- Closes the filler of a disinfectant tank; pulled out and pushed back by hand at every refill, often with wet gloves.
- Datum: the neck's top edge, z = 0, on its axis.
- Neck, of PP: bore 72 at the top, 71.6 at its floor, 9.5 deep, wall about 2.
- In the neck's floor lies a strainer flange, 60 across and 1.5 high. Air holes of 3.5 on radius 32.5 must not be plugged singly.
- A lid closes 6.5 above the neck.
- Must stay tight when the tank leans 7 degrees and the liquid sloshes; the pressure is a few millibar.
- Moulded necks vary by a few tenths.
- 1,000 a year.

A soft plug seals a moulded neck without a thread and forgives a few tenths of error, so the cap is pressed in silicone, parted at its flange.

A ring reaches 8 mm into the neck. It is 0.2 smaller in radius than the bore, so it enters easily. One rib does the sealing: at 5 mm depth its radius is 36.45 against a bore of 35.9, a squeeze of about 0.55 all round. Its lower side slopes to lead it in.

The ring is hollow inside and ends 1.5 above the neck's floor. It clears the strainer's flange and leaves the air holes open to the sealed space.

The flange is 78 across and 2.5 thick. It rests on the neck's edge, stops the plug at the right depth and stays 4 below the lid. A tab, 24 wide, runs 21 beyond the flange. Pulling it up peels the rib out from one side, which takes less force than a straight pull.

CAD program (build123d, mm):

```python
"""Fill cap. A silicone plug for the filler's neck, with a sealing rib and a pull tab; its flange lies on z = 0."""

from build123d import *

NECK_D = 72


def outline(points, plane=Plane.XZ):
    """A polygon on a plane; a third number rounds that corner."""
    turn = sum(a[0] * b[1] - b[0] * a[1] for a, b in zip(points, points[1:] + points[:1]))
    with BuildSketch(plane) as sketch:
        Polygon(*[p[:2] for p in (points if turn > 0 else points[::-1])], align=None)
        for x, y, *radius in points:
            if radius:
                fillet(sketch.vertices().sort_by_distance((x, y, 0))[0], radius[0])
    return sketch.sketch


def pad(z, half_x, half_y, radius, y=0, x=0, plane=Plane.XY):
    """A rounded rectangle, z off a plane."""
    with BuildSketch(plane.offset(z)) as sketch:
        with Locations((x, y)):
            RectangleRounded(2 * half_x, 2 * half_y, radius)
    return sketch.sketch


r = NECK_D / 2
rib = [(r - 1.2, -8), (r + 0.45, -5), (r - 0.3, -3)]
with BuildPart() as cap:
    revolve(outline([(0, 0), (r - 3.4, 0), (r - 3.2, -8), *rib, (r - 0.2, 0), (r + 3, 0), (r + 3, 2.5), (0, 2.5)]), Axis.Z)
    extrude(pad(0, 18, 12, 8, x=-r - 6), 2.5)

result = cap.part
```
